Please design the round ear cap for a toy robot's head. It is an ornament, but children will pull at it: it must stay on at 90 N, and a raised arm can be turned against its face.

The head is two shells that meet in a plane through the ear's axis. Together they form a round seat, 19.6 mm across, with a 4.1 mm hole in the middle. Measured inward along the axis from the datum plane, the seat's outer face lies at 0.1 mm by the hole and falls to 0.3 mm at its edge. Its inner face lies at 1.9 mm by the hole and 2.0 mm further out. Behind it is a clear space, 10.4 mm across, down to 5.6 mm.

Stay within 4 mm outside the datum, so that the arm keeps its range. We need 400,000 a year, and both sides of the head take the same piece.

A 90 N pull shouldn't depend on glue. The head closes round the ear from two sides, so the ear can carry its own flange and be trapped.

It is one turned shape in ABS: a cap 21 mm across, which covers the 19.6 mm seat, a 4 mm neck in the 4.1 mm hole, and an 8.8 mm flange behind the wall. Beside the neck, cap and flange each stand about 0.1 mm off the wall, and the flange fits the 10.4 mm space. The neck sees 90 / 12.6 = 7 MPa, far below what ABS bears.

It is injection moulded with the parting plane through its axis. Neck and flange then draw without side cores. The faces square to the axis slope by about 0.1 mm, which is their draft.

The cap steps up to 3.3 mm in the middle, inside the 4 mm allowed. Being round, it fits either side at any angle.

The part in build123d (millimetres):

```python
"""Ear. A stepped cap on a neck, with a flange that the head's halves trap; x is its axis."""

from build123d import *

EAR_D = 21
EAR_T = 3.3
EAR_NECK = 4
EAR_SEAT = 2.6


def turned(profile, at=(0, 0, 0), axis=(0, 0, 1)):
    """A profile of (radius, height) revolved about an axis."""
    plane = Plane(at, x_dir=(0.8, 0.6, 0) if axis == (0, 0, 1) else (0, 0, -1), z_dir=axis)
    return plane * Solid.revolve(Face(Wire.make_polygon([(r, 0, h) for r, h in profile])), 360, Axis.Z)


r = EAR_D / 2
with BuildPart() as ear:
    add(turned([(0, -EAR_SEAT - 0.9), (4.4, -EAR_SEAT - 0.8), (4.4, -EAR_SEAT + 0.5), (EAR_NECK / 2, -EAR_SEAT + 0.6), (EAR_NECK / 2, -0.05), (r, 0.1), (r, 1), (r - 2.4, 2.2), (r - 3.2, 2.3),
                (r - 3.8, 2.8), (3.4, EAR_T - 0.2), (3, EAR_T - 0.05), (0, EAR_T)], axis=(1, 0, 0)))

result = ear.part
```
